This bracket carries the left end of a tilting camera on a drone's nose and hides the bearing from view. From the tilt axis and the craft's centreline: the camera's side is at 10.7 mm, and its hollow trunnion, 5 mm across, ends at 15.6 mm. Four wires come out of the trunnion and must turn back into the body. A torsion spring 6.6 mm across sits round the trunnion against the camera; its leg pushes up on this bracket with up to 0.25 N, 7.4 mm above the axis and 10.7 mm behind it. Its other leg bears on a ledge of the camera, which reaches 11.7 mm out and swings up to 7.3 mm from the axis. The body's front wall is 16.5 mm behind the axis, with a notch from 10.95 to 16.75 mm out and from 3 mm below the axis to 8.6 mm above it, and a boss inside has its top 7.2 mm above the axis, 34.5 mm behind it and 12.6 mm out. Make 100,000 a year, for dry outdoor use.

The loads are only the camera's weight and a weak spring, so looks, wires and assembly settle the shape. It is a hollow ABS moulding, open toward the camera, and nearly everything draws along the tilt axis.

A disc 18.4 mm across hides the bearing, with two smaller caps stepped out to 20.6 mm. Solid caps would be too thick for a face that is there for its looks: 2.3 mm at the first and 3.6 mm round the bore at the second, beside walls of 1.1 mm, so they would show sink marks. The hollow therefore goes on round the hub to 18.2 mm out, 12 mm across, and the outer cap is only 7.5 mm across, as 10 mm would still leave 2.4 mm beside the hub; the walls are 1 to 1.3 mm. A wider hollow would undercut a tilt stop in the right bracket, which is otherwise this one's mirror image: the stop begins 6 mm from the axis. Inside, a hub with a 5.2 mm bore carries the trunnion. The hub starts at 12.9 mm, which leaves 2.2 mm beside the camera for the spring. The bore runs on past the trunnion's end, and a slot in the hub lets the wires turn back through the hollow arm. The arm's roof is the surface that the spring's leg bears on.

Behind the disc the bracket passes through the body's notch as a tang. A 1.3 mm tab at its end lies on the boss and is held by one screw. The tab's hole is a slot open toward the centreline, so it draws with the rest and needs no side core.

The model, in CadQuery:

```python
"""Left cheek."""

import math
import cadquery as cq

WALL = 1.1
DRAFT = 1
CLEAR = 1.9
SIDES = (1, -1)
CHIN_Y = -26
CHEEK_SCREWS = [(s * 12.6, -8) for s in SIDES]
TILT_AT = (0, -42.5, 19)
TRUNNION_D = 5
CHEEK_R, CHEEK_IN, CHEEK_OUT, CHEEK_ARM = 9.2, 11, 18.1, (-3, 8.5)
CHEEK_CAPS = [(7.2, 19.3), (3.75, 20.6)]  # radius, outer face
HUB_FACE, TAB_T = 12.9, 1.3


def lean(height, draft=DRAFT):
    return abs(height) * math.tan(math.radians(draft))


def oblong(y0, y1, z0, z1):
    return [(y0, z0), (y1, z0), (y1, z1), (y0, z1)]


def outline(points, inset):
    """Counterclockwise corners, with every edge moved in by inset."""
    corners, moved = [cq.Vector(*p) for p in points], []
    for k, corner in enumerate(corners):
        before = (corner - corners[k - 1]).normalized()
        after = (corners[(k + 1) % len(corners)] - corner).normalized()
        inward = cq.Vector(-before.y - after.y, before.x + after.x)
        corner = corner + inward * (inset / (1 + before.dot(after)))
        moved.append((corner.x, corner.y))
    return moved


def block(points, x0, x1, draft=DRAFT):
    """A drafted prism: the outline stands at x0 and narrows toward x1."""
    return (
        cq.Workplane("YZ", origin=(x0, 0, 0))
        .polyline(points).close()
        .workplane(offset=x1 - x0)
        .polyline(outline(points, lean(x1 - x0, draft))).close()
        .loft(ruled=True)
    )


def peg(d, x0, x1, draft=DRAFT):
    """A round boss or hollow on the tilt axis, d across at x0, that narrows toward x1."""
    return cq.Workplane(obj=cq.Solid.makeCone(
        d / 2, d / 2 - lean(x1 - x0, draft), abs(x1 - x0),
        cq.Vector(x0, 0, 0), cq.Vector(math.copysign(1, x1 - x0), 0, 0),
    ))


chin, screw = CHIN_Y - TILT_AT[1] - 0.2, CHEEK_SCREWS[0][1] - TILT_AT[1]
low, high = CHEEK_ARM
tang = 16.7

cheek = peg(2 * CHEEK_R, CHEEK_IN, CHEEK_OUT).faces(">X").edges().chamfer(0.5)
# The arm that runs back to the chin
arm = [(0, low), (chin, low), (chin, high), (9, high), (3, high - 1.4), (0, high - 1.4)]
cheek = cheek.union(block(arm, CHEEK_IN, CHEEK_OUT - 0.2, draft=0.6))
for r, x in CHEEK_CAPS:
    cheek = cheek.union(peg(2 * r, CHEEK_OUT - 0.5, x, 4))
cheek = cheek.faces(">X").edges().chamfer(0.3)

notch = cq.Plane(
    origin=(15.2, 0, 0),
    xDir=(1, 0, 0),
    normal=(0, -math.cos(math.radians(32)), math.sin(math.radians(32))),
)
cheek = cheek.cut(
    cq.Workplane(notch)
    .workplane(offset=CHEEK_R - 0.45)
    .center(1.5, 0)
    .placeSketch(cq.Sketch().rect(5, 2.8).vertices().fillet(0.9))
    .extrude(1.45)
)

# Tang with a tab for its screw, hollow, and hub
rear = screw - 4.6
tang_profile = [(chin - 1, low), (chin + 2.5, low), (chin + 5, 0), (rear, 0), (rear, high), (chin - 1, high)]
cheek = cheek.union(block(tang_profile, CHEEK_IN, tang, draft=0.6))
cheek = cheek.union(block(oblong(rear - 0.5, screw + 2.8, high - TAB_T, high), CHEEK_IN, tang - 1.2, draft=0.6))
cheek = cheek.cut(peg(2 * (CHEEK_R - 1.3), CHEEK_IN, CHEEK_OUT - WALL))
cheek = cheek.cut(peg(2 * (CHEEK_CAPS[0][0] - WALL), CHEEK_IN, CHEEK_CAPS[0][1] - WALL))  # cores the caps against sink marks
arm_hollow = [(0, low + WALL), (chin - WALL, low + WALL), (chin - WALL, high - WALL), (9, high - WALL), (3, high - 2.5), (0, high - 2.5)]
cheek = cheek.cut(block(arm_hollow, CHEEK_IN, CHEEK_OUT - 1.3, draft=0.6))
hollow = [(chin - 2, low + WALL), (chin + 2, low + WALL), (chin + 4.5, WALL), (rear - WALL, WALL), (rear - WALL, high - WALL), (chin - 2, high - WALL)]
cheek = cheek.cut(block(hollow, CHEEK_IN, tang - WALL, draft=0.6))
cheek = cheek.union(peg(TRUNNION_D + 2.5, CHEEK_CAPS[0][1] - WALL, HUB_FACE))
cheek = cheek.cut(
    cq.Workplane("YZ", origin=(HUB_FACE, 0, 0))
    .circle((TRUNNION_D + 0.2) / 2)
    .extrude(CHEEK_CAPS[0][1] - HUB_FACE)
)
cheek = cheek.cut(block(oblong(1, 5, -1.2, 1.2), HUB_FACE, CHEEK_OUT - 0.4))  # the camera lead's way out

# Its screw passes through a slot in the cheek's tab.
slot_in, slot_out = CHEEK_IN - 2, CHEEK_SCREWS[0][0] + CLEAR / 2
cheek = cheek.cut(
    cq.Workplane("XY", origin=((slot_in + slot_out) / 2, screw, high - 2))
    .placeSketch(cq.Sketch().rect(slot_out - slot_in, CLEAR).vertices().fillet(0.9))
    .extrude(3)
)

result = cheek
```
